- Gives a lift rail a straight, true seat on a welded column whose front plate is only 8 mm thick and not flat after welding.
- Rail: 34 mm wide, 2,400 mm long, with M8 screws on its centre line at 80 mm pitch, the first 40 mm from the end. Its side faces are straight for the first 9 mm above the seat.
- The rail must be pushed against something true along one edge, so that two rails can be set parallel.
- The finished seat lies 12 mm in front of the plate.
- Load: a rail block pulls or pushes with up to 12.6 kN, anywhere along the rail.
- Needed: 120 a year.

After welding, an 8 mm plate is too crooked for a rail and too thin to be milled true, so a bar is welded on and machined afterwards. I saw it from 50 × 15 mm S235 flat, 2,400 mm long.

Milling takes the seat down to 12 mm and leaves a shoulder 8 mm wide and 3 mm high along one edge. The rail bears on that shoulder with the straight part of its side. Seat and shoulder are cut after welding, which removes the distortion.

Thirty M8 threads go through the 12 mm, so the plate behind needs no holes. If a single screw took the whole 12.6 kN, it would see 12,600 / 36.6 = 344 MPa, about half the yield stress of a class 8.8 screw.

The model, in FreeCAD:

```python
"""Rail pad."""

import FreeCAD as App
import Part
from FreeCAD import Vector

RAIL_L = 2400
RAIL_PITCH = 80
RAIL_W = 34
PAD_W, PAD_STOCK, PAD_T = 50, 15, 12
RAIL_HOLES = [RAIL_PITCH * (k + 0.5) - RAIL_L / 2 for k in range(RAIL_L // RAIL_PITCH)]


def make_rail_pad():
    corner = Vector(-RAIL_L / 2, -PAD_W / 2, 0)
    pad = Part.makeBox(RAIL_L, PAD_W, PAD_STOCK, corner)
    step = Part.makeBox(RAIL_L, (PAD_W + RAIL_W) / 2, PAD_STOCK - PAD_T, corner + Vector(0, 0, PAD_T))
    holes = [Part.makeCylinder(8 / 2, PAD_T, Vector(x, 0, 0)) for x in RAIL_HOLES]
    return pad.cut(step).cut(holes).removeSplitter()


result = make_rail_pad()
Part.show(result)
```
